This part bridges the battery bay of a folding drone, carries its main board, and holds four hinged arms both open and folded. In mm, with x from the centre line, y aft and z up: it screws to seats at (±15.65, −3, 31.6) and (±15.6, 34.1, 20), and in front it also rests on the belly's side walls, whose tops are at z 27 and inner faces at x ±18.6; the board sits at z 36 on screws at (±11.6, −20.6) and (±11.6, 34), takes 30 N at (0, −19), and has 0.8 × 3.4 contact blades hanging at (±3.5, −13.5) to z 23, with feet that reach aft to y −4.5 and must pass down through this part; the battery, 27.6 wide with its top at z 31.3, slides in from the tail and must stop at y −10.25. The front arm roots (radius 5.4, mid-height 34.6) turn 110° on upright axes at (±24.5, −35.5) and need a stop when folded, where their inboard sides pass (±21.2, −15.5); the rear ones (radius 6.2, mid-height 21.3) turn 120° at (±25.5, 21.5) on axes leaning 13° outward and forward; their inboard notches are 0.8 and 1.0 deep, and an arm should release at 1 to 3 N, 80 mm out. The rear arms' leads, four a side, rise past this part at x ±16, y 9 to 12.

Four arms need holding at both ends of their swing, so I mould the springs into the part instead of adding loose ones. It is one ABS injection moulding: a 1.2 mm deck with four fingers.

The front fingers are 20 mm long and taper from 3.9 to 1.9 mm. The rear ones hang below the deck, 14 mm long and 1.5 mm thick at the tip. All are drawn 0.4 mm past their seats, so they stay pressed into the notches and bend 1.2 mm in front and 1.4 mm behind to release. Ramps under the front noses let the part drop in beside the roots.

Cheeks beside the front fingers stop the folded front arms. A cross rib at y −16.4 ends 0.3 mm under the board and backs it against the 30 N press. Funnelled slots and pairs of ribs keep the contact blades upright. The rear fingers rely on some give at their roots, so samples must be cycled to look for set.

The part in CadQuery (millimetres):

```python
"""Battery tunnel. The deck over the battery, with the cheeks and the four detent fingers of the arms"""

from math import asin, atan2, cos, degrees, hypot, radians, sin, tan
import cadquery as cq

SIDES = (1, -1)
FAR = 140
WALL = 1.2
RIB = 1.1
PLAY = 0.1
DRAFT, RIB_DRAFT, SHUT_OFF = 1.0, 0.6, 3.2
BODY_PILOT = 1.35
ARM_PILOT = 1.1
ARM_CLEAR = 1.6
WAIST = 27
STEP_Y = -8
STEP_R = 3


class Front:
    """The front arm and its upright hinge."""
    # Hinge in plan, height of the underside, direction from x, lean of the hinge
    pivot, z, angle, lean = (24.5, -35.5), 27.5, -27.5, 0
    # Middle of the root above the underside, half its thickness; radius of the root
    hinge_z, half, root_r = 7.1, 3.9, 5.4
    # Detent: lift of the nose out of its notch, direction of the nose from the hinge
    lift, facing = 0.8, 180


class Rear:
    """The cranked rear arm. Its hinge leans, so that the pod dips under the front arm."""
    pivot, z, angle, lean = (25.5, 21.5), 14.5, 33, 13
    hinge_z, half, root_r = 6.8, 2.8, 6.2
    lift, facing = 1, 208


NOSE_R = 0.8
PRELOAD = 0.4
NOSE_RAMP = 1.4
FINGER_ROOT, FINGER_X, FINGER_TIP_X, FINGER_TOP = -17.1, (16.4, 20.3), (17, 18.9), 39.5  # front finger: its faces at root and tip
REAR_FINGER_ROOT, REAR_FINGER_TIP, REAR_FINGER_T, BEAK_H = 31.2, 17.4, 1.5, 3.2  # rear finger: ends, thickness at the tip, height of the nose
CHEEK_STOP = 21
PACK_W = 27.6
PACK_FRONT = -10
LATCH_PLAY = 0.25
CONTACT_X, CONTACT_T, CONTACT_Y, CONTACT_W, CONTACT_Z, CONTACT_TIP = 3.5, 0.8, -13.5, 3.4, 23, -4.5
CONTACT_SLOT = CONTACT_T + 0.1
DECK, DECK_W, DECK_NECK, DECK_FRONT, DECK_BACK, DECK_RIB = 31.6, 34.2, 29.8, -25, 38.6, -16.4
PILLAR = (15.65, -3)
STILT = (15.6, 34.1)
STILT_BACK = 38.4
STILT_FOOT = 20
WIRE_WAY = (16, 10.5)
BAY_X = PACK_W / 2 + 0.15
BOARD_Z = 36
BOARD_SCREWS = [(s * 11.6, y) for s in SIDES for y in (-20.6, 34)]


def rise(run, angle):
    return abs(run) * tan(radians(angle))


def polar(r, angle, about=(0, 0)):
    return (about[0] + r * cos(radians(angle)), about[1] + r * sin(radians(angle)))


def whole(half):
    """A symmetric outline from its left half."""
    return [*half, *[(-x, *rest) for x, *rest in reversed(half) if x]]


def both(points):
    """An outline and its mirror image."""
    return [[(s * x, *rest) for x, *rest in points] for s in SIDES]


def twin(spot):
    return [(s * spot[0], spot[1]) for s in SIDES]


def rect(x0, x1, y0, y1, r=0):
    return [(x0, y0, r), (x1, y0, r), (x1, y1, r), (x0, y1, r)]


def outline(points, z=0.0, inset=0.0):
    """The closed line through (x, y, corner radius) at height z, moved inward by inset."""
    spots = [cq.Vector(p[0], p[1], z) for p in points]
    hand = 1 if sum(a.cross(b).z for a, b in zip(spots, spots[1:] + spots[:1])) > 0 else -1
    corners = []
    for k, spot in enumerate(spots):
        into, out = (spot - spots[k - 1]).normalized(), (spots[(k + 1) % len(spots)] - spot).normalized()
        turn = atan2(into.cross(out).z, into.dot(out))
        spot = spot + cq.Vector(0, 0, hand).cross(into + out).normalized() * (inset / cos(turn / 2))
        r = points[k][2] - inset * (1 if turn * hand > 0 else -1) if points[k][2:] and points[k][2] else 0
        run = r * tan(abs(turn) / 2)
        corners.append((spot - into * run, spot + (out - into).normalized() * (r / cos(turn / 2) - r), spot + out * run))
    edges = []
    for (start, middle, end), after in zip(corners, corners[1:] + corners[:1]):
        if (end - start).Length > 1e-5:
            edges.append(cq.Edge.makeThreePointArc(start, middle, end))
        if (after[0] - end).Length > 1e-5:
            edges.append(cq.Edge.makeLine(end, after[0]))
    return cq.Wire.assembleEdges(edges)


def pad(outlines, z0, z1, draft=DRAFT):
    """Extrudes one outline or several from z0 to z1, narrowing by the draft."""
    outlines = outlines if isinstance(outlines[0], list) else [outlines]
    if draft:
        solids = [cq.Solid.makeLoft([outline(o, z0), outline(o, z1, rise(z1 - z0, draft))], True) for o in outlines]
    else:
        solids = [cq.Solid.extrudeLinear(outline(o, z0), [], cq.Vector(0, 0, z1 - z0)) for o in outlines]
    return cq.Workplane("XY").newObject(solids)


def boss(spots, d, z0, z1, draft=RIB_DRAFT):
    """Round bosses of diameter d at z0, narrowing toward z1."""
    return cq.Workplane("XY").newObject([
        cq.Solid.makeCone(d / 2, d / 2 - rise(z1 - z0, draft), abs(z1 - z0), cq.Vector(x, y, z0), cq.Vector(0, 0, z1 - z0))
        for x, y in spots])


def pin(spots, d, z0, z1):
    return cq.Workplane("XY", origin=(0, 0, z0)).pushPoints(spots).circle(d / 2).extrude(z1 - z0)


def across(profile, half=FAR):
    """Extrudes a side view (y, z) right across."""
    return cq.Workplane("YZ").polyline(profile).close().extrude(half, both=True)


def body_hinge(arm):
    """The middle of the left arm's root, square to the hinge."""
    angle, lean = radians(arm.angle), radians(arm.lean)
    return cq.Plane(origin=(*arm.pivot, arm.z + arm.hinge_z), xDir=(cos(angle), sin(angle), 0),
                    normal=(sin(lean) * sin(angle), -sin(lean) * cos(angle), cos(lean)))


def cone_angle(arm):
    """Posts and roots taper by more than they lean, so that they leave the mould upright."""
    return arm.lean + DRAFT


def detent_spot(arm, w=0):
    """The middle of a free detent's nose, w along the hinge, in the body's frame: the root bends its finger back by the preload."""
    radius = arm.root_r - (w + arm.half) * tan(radians(cone_angle(arm)))
    x, y = polar(radius + NOSE_R - arm.lift - PRELOAD, arm.facing - arm.angle)
    return body_hinge(arm).toWorldCoords((x, y, w))


def wedge(nose, base, front, back):
    """A detent's nose in plan, from the face of its finger at x = base, where it reaches from y = front to back."""
    ways = [atan2(nose.y - y, nose.x - base) - s * asin(NOSE_R / hypot(nose.y - y, nose.x - base)) for y, s in zip((front, back), SIDES)]
    apex = polar(NOSE_R / sin((ways[0] - ways[1]) / 2), degrees(sum(ways) / 2), (nose.x, nose.y))
    return [(base, back), (*apex, NOSE_R), (base, front)]


def front_cheek():
    """Closes the left front arm's pocket and stops the folded arm; its finger reaches forward, thinner and lower toward the nose"""
    nose, (inner, outer), wall = detent_spot(Front), FINGER_X, DECK_W / 2 + 1.4
    end, base, sides = nose.y - 1.8, FINGER_TIP_X[1] - 0.2, (nose.y - 1.6, nose.y + 1.6)
    plan = [(inner, -10), (inner, FINGER_ROOT), *[(x, end) for x in FINGER_TIP_X],
            (outer, FINGER_ROOT), (CHEEK_STOP, -15.5), (CHEEK_STOP + 0.3, -13), (wall, -12), (wall, -10)]
    # The nose's foot is a ramp, so that the finger springs back as the tunnel goes down beside the root
    ramp = cq.Solid.makeLoft([outline(wedge(nose - cq.Vector(back, 0, 0), base - back, *sides), z)
                              for back, z in ((0, DECK + NOSE_RAMP), (0.6, DECK))], True)
    return (
        pad(plan, DECK, FINGER_TOP, RIB_DRAFT)
        .union(pad(plan, DECK, WAIST, RIB_DRAFT))
        .cut(across([(FINGER_ROOT + 0.8, WAIST), (FINGER_ROOT - 11, DECK), (end - 1, DECK), (end - 1, WAIST)]))
        # bevels the cheek's top rear corner, to clear the shell that closes the body from above
        .cut(across([(STEP_Y - 5, FINGER_TOP + 1), (STEP_Y, FINGER_TOP - STEP_R), (STEP_Y, FINGER_TOP + 1)]))
        # it stands on the belly's wall and keys inside it
        .union(pad(rect(wall - 1.5, wall - 0.15, FINGER_ROOT + 1, -10.5), WAIST, WAIST - 2.5, 0))
        .union(pad(wedge(nose, base, *sides), DECK + NOSE_RAMP, FINGER_TOP - 1, RIB_DRAFT))
        .union(ramp)
    )


def rear_finger():
    """The stilt at the deck's left rear corner, and the finger that reaches forward from it; its nose lies along the cone of the root"""
    half, root, tip = DECK_W / 2, REAR_FINGER_ROOT, REAR_FINGER_TIP
    low, high = (detent_spot(Rear, s * BEAK_H / 2) for s in (-1, 1))
    sections = []
    for z, face in ((DECK, half), (high.z, half + 0.15), (STILT_FOOT, half + 0.1)):
        lean, end = rise(DECK - z, RIB_DRAFT), rise(DECK - z, SHUT_OFF)
        back = STILT_BACK - end
        sections.append(outline([(half - REAR_FINGER_T + lean, tip + end), (face, tip + end), (face, back - 2),
                                 (face - 1.6, back), (BAY_X + lean, back), (BAY_X + lean, root)], z))
    beak = [outline(wedge(at, half - 0.2, tip + front, tip + back), at.z) for at, front, back in ((low, 1.1, 4.6), (high, 0.8, 5))]
    return cq.Workplane(obj=cq.Solid.makeLoft(sections, True)).union(cq.Solid.makeLoft(beak, True))


half, neck, inner, back = DECK_W / 2, DECK_NECK / 2, FINGER_X[0], CONTACT_Y - CONTACT_W / 2
part = pad(whole([(neck, DECK_FRONT, 2), (neck, FINGER_ROOT, 0.7), (inner + PLAY, FINGER_ROOT, 0.7), (inner + PLAY, FINGER_ROOT - 1),
                  (half, FINGER_ROOT - 1), (half, DECK_BACK, 2)]), DECK, DECK + WALL, 0)
for side in (front_cheek(), rear_finger()):
    part = part.union(side).union(side.mirror("YZ"))
part = (
    part
    .union(pad(rect(-half, half, DECK_RIB - 0.6, DECK_RIB + 0.6), DECK + WALL, BOARD_Z - 0.3, RIB_DRAFT))  # from cheek to cheek
    # The pack's stops and the wall that backs the contact blades both run out to the cheeks; two ribs hold each blade upright
    .union(pad(both(rect(7, inner + 0.4, PACK_FRONT - 1.9, PACK_FRONT - LATCH_PLAY)), DECK, WAIST, RIB_DRAFT))
    .union(pad(rect(-inner - 0.4, inner + 0.4, back - 1.5, back), DECK, WAIST + 0.2, RIB_DRAFT))
    .union(pad(rect(-6, 6, back - 1.5, back), DECK, CONTACT_Z, RIB_DRAFT))
)
slot = CONTACT_SLOT / 2
for s in SIDES:
    part = part.union(pad(both(rect(CONTACT_X + s * slot, CONTACT_X + s * (slot + RIB), back - 0.5, CONTACT_Y + 1)),
                          DECK, CONTACT_Z + 1, RIB_DRAFT))
part = (
    part
    .union(boss(BOARD_SCREWS, 3.9, DECK + WALL, BOARD_Z))
    # Drafted holes for thread-forming screws
    .cut(boss(BOARD_SCREWS, BODY_PILOT + 0.1, BOARD_Z, DECK - 0.1, DRAFT))
    .cut(pin(twin(PILLAR), ARM_CLEAR + 0.2, DECK - 1, DECK + WALL + 1))
    .cut(pin(twin(STILT), ARM_PILOT, STILT_FOOT, STILT_FOOT + 5))
    # Funnelled slots for the blades, notches for the rear arms' leads and over their fingers, and lightening windows
    .cut(pad(both(rect(CONTACT_X - slot, CONTACT_X + slot, back, CONTACT_TIP + 0.3)), DECK, DECK + WALL, -15))
    .cut(pad(both(rect(WIRE_WAY[0] - 1.8, half + 2, WIRE_WAY[1] - 2.4, WIRE_WAY[1] + 2.4, 0.8)), DECK - 1, DECK + 2, 0))
    .cut(pad(both(rect(BAY_X - 0.6, half + 2, REAR_FINGER_TIP - 0.6, REAR_FINGER_ROOT, 0.8)), DECK, DECK + 2, 0))
    .cut(pad([rect(-9, 9, y, y + 12, 2) for y in (0, 16)], DECK - 1, DECK + 2, 0))
)

result = part
```
